Design the short unit of guard railing for the platforms on our gantry; it fills the places where a long unit doesn't fit. Each place takes 490 mm of the row, including the gap to the next unit. It stands on a steel floor, over an 80 mm wide beam, and the floor sheet ends at least 20 mm outside the unit's centreline.

The top must be at least 1,100 mm above the floor. Someone may lean on it with 300 N, outward, at the top, and it may give by no more than 30 mm. A knee rail will be welded in between the posts, and a toe board against them. Hands slide along the top all day. Indoors, 1,200 a year.

I bend the whole unit, two posts and the hand rail, from one length of 40 x 40 x 2.5 square tube in S235. That leaves no corner welds to grind smooth where hands run, and the flat sides suit the knee rail and the toe board.

The posts stand 350 mm apart between centres, so each end of the unit keeps 50 mm of its place clear. With the 30 mm that a long unit keeps, that makes 80 mm beside a long unit and 100 mm beside a short one. ISO 14122-3 asks for 75 to 120 mm there, so that no hand is caught; posts 390 mm apart would leave 60 mm, which is 15 mm too little. The top is at 1,150 mm. If one post took the whole push, it would see 300 x 1,130 / 4,212 = 80 MPa at the floor and give by about 8 mm, well inside 30.

I ask the knee rail's designer for a length of 310 mm, which fits between these posts; the toe board stays 480 mm long. The unit stands in the middle of its place, but I ask the platform's designer for four exceptions. At the head of the wide stair, the short units stand 20 mm nearer the stair, so that their posts meet its rails. At the back of the landing, the unit stands 20 mm nearer the ladder, which leaves 120 mm there and 100 mm to the long unit. Beside the ladder's cage, the unit also stands 20 mm nearer the ladder, which leaves 112 mm there instead of 130. At the foot of the narrow stair, both rows move 35 mm away from it, which leaves 75 mm instead of 40; the wire conduit's jib moves with its post.

One corner needs more than that. At the front of the wide deck, only 40 mm is clear between the last short unit and the long one round the corner, and neither row has room to move. I ask the platform's designer for five short units along that side, in place of its two long ones. Of the 2,500 mm there, 2,500 - 5 x 390 - 4 x 100 = 150 mm is left, which makes 75 mm at each end. That takes five more short units for each gantry, 600 a year on top of the 1,200.

The bends have a radius of 120 mm at the tube's middle, three times its width, to keep the walls from buckling. Between them 110 mm of the hand rail stays straight.

The model, in build123d:

```python
"""Short railing."""

import math
from build123d import *

RAILING_H = 1150
RAILING_TUBE = (40, 2.5)
RAILING_R = 120
RAILING_SPANS = {"Long": 1140, "Short": 350}  # between the posts' middles; a short unit keeps 50 clear at each end of its place


def outline(*points):
    """A sketch through corners (x, y) or (x, y, radius)."""
    edges, ends = [], []
    for a, b, c in zip(points[-1:] + points[:-1], points, points[1:] + points[:1]):
        p = Vector(*b[:2])
        u, v = (Vector(*a[:2]) - p).normalized(), (Vector(*c[:2]) - p).normalized()
        if len(b) > 2 and b[2]:
            half = math.acos(u.dot(v)) / 2
            ends.append((p + u * (b[2] / math.tan(half)), p + (u + v).normalized() * (b[2] / math.sin(half) - b[2]), p + v * (b[2] / math.tan(half))))
            edges.append(Edge.make_three_point_arc(*ends[-1]))
        else:
            ends.append((p, p, p))
    return closed(edges + [Edge.make_line(a[2], b[0]) for a, b in zip(ends, ends[1:] + ends[:1])])


def closed(edges):
    sketch = Face(Wire(edges))
    return sketch if sketch.normal_at().Z > 0 else Face(Wire([edge.reversed(reconstruct=True) for edge in edges[::-1]]))


def rect(x0, x1, y0, y1, r=0.0):
    return outline((x0, y0, r), (x1, y0, r), (x1, y1, r), (x0, y1, r))


def prism(sketch, z0, z1, plane=Plane.XY, mode=Mode.ADD, taper=0.0, edge=0.0):
    """Extrudes a sketch from z0 to z1 over a plane; with taper it narrows toward z1, where its edge may be rounded."""
    if not taper:
        extrude(plane.offset(z0) * sketch, amount=z1 - z0, dir=plane.z_dir, mode=mode)
        return
    with BuildPart() as tapered:
        extrude(sketch, amount=abs(z1 - z0), taper=taper)
        if edge:
            fillet(tapered.faces().sort_by(Axis.Z)[-1].edges(), edge)
        if z1 < z0:
            mirror(about=Plane.XY, mode=Mode.REPLACE)
    add(plane.offset(z0) * tapered.part, mode=mode)


def cut(sketch, z0, z1, plane=Plane.XY):
    prism(sketch, z0, z1, plane, Mode.SUBTRACT)


def box_section(w, h, wall, length):
    """EN 10210 hollow section along z, from z = 0."""
    with BuildPart() as tube:
        prism(rect(-w / 2, w / 2, -h / 2, h / 2, 1.5 * wall), 0, length)
        cut(rect(wall - w / 2, w / 2 - wall, wall - h / 2, h / 2 - wall, 0.5 * wall), 0, length)
    return tube.part


def bent(section, path, r):
    """A bar along the corners of a path, bent to a radius r; the section's x lies toward the first bend."""
    start, corner, on = (Vector(*point) for point in path[:3])
    way = (corner - start).normalized()
    with BuildPart() as bar:
        with BuildLine() as line:
            FilletPolyline(*path, radius=r)
        sweep(Plane(start, x_dir=way.cross(on - corner).cross(way), z_dir=way) * section, line.wire())
    return bar.part


POST = RAILING_TUBE[0]


def railing_tube(*path):
    return bent(box_section(POST, *RAILING_TUBE, POST).faces().sort_by(Axis.Z)[0], path, RAILING_R)


def railing(span):
    """Two posts and their hand rail, bent from one tube; it runs along x."""
    rail = RAILING_H - POST / 2
    return (-span / 2, 0, 0), (-span / 2, 0, rail), (span / 2, 0, rail), (span / 2, 0, 0)


result = railing_tube(*railing(RAILING_SPANS['Short']))
```
